This is the base of a small six-legged walker, 50 a year, used indoors; every assembly fastens to it. From its centre, x toward the tail, it takes two hanging servos (cases 22.8 x 12.2 mm centred at x = -47.3 and 53.3, 2 mm ear screws 27.8 apart), a circuit board (M2 at x = -65.5 and -33.5, y = ±15.5), cover sockets (11 x 7 spigots at x = -14.5 and 78, y = -1), cradle tabs (6 x 3 at x = 14.5 and 28.5, y = -7.8 and 13.8), a bracket tab (8 x 3 at 64, -19.5), a 3 mm thick horn stalk at x = -72, two battery leads rising at x = -52, y = 25, and a taped 62 x 49 battery box below x = 2.5. Rocking legs cross above x = -3 to 2, dipping to 0.9 mm over the top face at y = ±24; a press puts 10 N at x = -11, carried by feet at x = -79 and 91.

Every interface is a hole, a slot or the flat face itself, so the deck is laser-cut from 3 mm birch plywood. It is 144 x 48 mm, with a tongue 15 long and 18 wide that carries the rear socket.

Slots are 0.25 mm larger than their tabs and the servo windows 0.4 mm larger than the cases. A notch 3 mm deep in the front edge receives the stalk, and a half-round one in the far side lets the battery leads up.

Under the rocking legs I cut a waist 24 mm wide. It raises the clearance at the deck's edge from 0.9 to 3.4 mm. On the far side the waist ends at x = 7, because a row of cradle tabs needs wood at y = 13.8.

The waist is weakest where the front socket's slot runs into it: 24 - 7.25 = 16.75 mm of wood. With 10 N at x = -11 the rear feet carry 10 x 68/170 = 4 N, so this section sees 4 x 100/(16.75 x 3²/6) = 16 MPa. The tongue keeps only 10.75 mm of wood beside its slot, and 10 N on the end of the rear cover's rail, 32 mm further back, gives 10 x 32/(10.75 x 3²/6) = 20 MPa there. Birch plywood bears both along the grain of its faces, where it is rated at some 60 MPa, but not across it, where thin three-ply board is rated near 10 MPa. So the deck must be cut with its face grain along x.

The model, in build123d:

```python
"""Deck."""

from build123d import *

PLY = 3  # frame, feet, horn stalk and each leg pair's inner layer
PLAY = 0.25  # a tab in its slot
PRINT_FIT = 0.2
M2_HOLE = 2.2
SERVO_L, SERVO_W = 22.8, 12.2
SERVO_AXIS = 6.1  # from the lead's end of the case
SERVO_MID = SERVO_AXIS - SERVO_L / 2
EAR_PITCH = 27.8
EAR_HOLES = (SERVO_MID - EAR_PITCH / 2, SERVO_MID + EAR_PITCH / 2)
SERVO_FIT = 0.4  # window or pocket over the case
DECK_L, DECK_W = 144, 48
WAIST_FRONT, WAIST_REAR, WAIST_W = -10, 23.5, 24  # cut away under the middle legs
FAR_WAIST_REAR = 7  # the far side stays wide under the far cheek
TONGUE_L, TONGUE_W = 15, 18  # carries the rear mast
LEAD_NOTCH_X, LEAD_NOTCH_D = -52, 6  # for the battery leads
FRONT_X, REAR_X = -42, 48
CHEEK_X = 21.5
CHEEK_TAB, CHEEK_TAB_PITCH = 6, 14
CHEEK_Y = (SERVO_W + SERVO_FIT + PLY) / 2
YOKE_T = 6
YOKE_Y = SERVO_W / 2 + PRINT_FIT
FAR_CHEEK_Y = YOKE_Y + YOKE_T + PLY / 2
BRIDLE = 3
FRONT_MAST_X = -14.5
REAR_MAST_X = 78
SPIGOT, SPIGOT_Y = (11, 7), -1
BRACKET_X = 64
BRACKET_Y = -19.5
BRACKET_TAB = 8
BOARD_W = 47
BOARD_GAP_W = 15
WING_Y = (BOARD_W + BOARD_GAP_W) / 4
BOARD_HOLES = [(x, y) for x in (-23.5, 8.5) for y in (-WING_Y, WING_Y)]


def row(count, pitch):
    return [(k - (count - 1) / 2) * pitch for k in range(count)]


with BuildPart() as deck:
    with BuildSketch():
        Rectangle(DECK_L, DECK_W)
        with Locations(((DECK_L + TONGUE_L) / 2, 0)):
            Rectangle(TONGUE_L, TONGUE_W)
        for y, rear in zip(row(2, DECK_W), (WAIST_REAR, FAR_WAIST_REAR)):
            with Locations(((WAIST_FRONT + rear) / 2, y)):
                Rectangle(rear - WAIST_FRONT, DECK_W - WAIST_W, mode=Mode.SUBTRACT)
        with Locations((FRONT_X + SERVO_MID, 0), (REAR_X - SERVO_MID, 0)):
            Rectangle(SERVO_L + SERVO_FIT, SERVO_W + SERVO_FIT, mode=Mode.SUBTRACT)  # windows for the swing servos
        with Locations(*[(x, 0) for ear in EAR_HOLES for x in (FRONT_X + ear, REAR_X - ear)], *[(FRONT_X + x, y) for x, y in BOARD_HOLES]):
            Circle(M2_HOLE / 2, mode=Mode.SUBTRACT)
        with Locations((CHEEK_X, -CHEEK_Y), (CHEEK_X, FAR_CHEEK_Y)):
            with GridLocations(CHEEK_TAB_PITCH, 0, 2, 1):
                Rectangle(CHEEK_TAB + PLAY, PLY + PLAY, mode=Mode.SUBTRACT)
        with Locations((FRONT_MAST_X, SPIGOT_Y), (REAR_MAST_X, SPIGOT_Y)):
            Rectangle(SPIGOT[0] + PLAY, SPIGOT[1] + PLAY, mode=Mode.SUBTRACT)  # for the masts' sockets
        with Locations((BRACKET_X, BRACKET_Y)):
            Rectangle(BRACKET_TAB + PLAY, PLY + PLAY, mode=Mode.SUBTRACT)
        with Locations((-DECK_L / 2, 0)):
            Rectangle(2 * BRIDLE, PLY + PLAY, mode=Mode.SUBTRACT)
        with Locations((LEAD_NOTCH_X, DECK_W / 2)):
            Circle(LEAD_NOTCH_D / 2, mode=Mode.SUBTRACT)
    extrude(amount=PLY)

result = deck.part
```
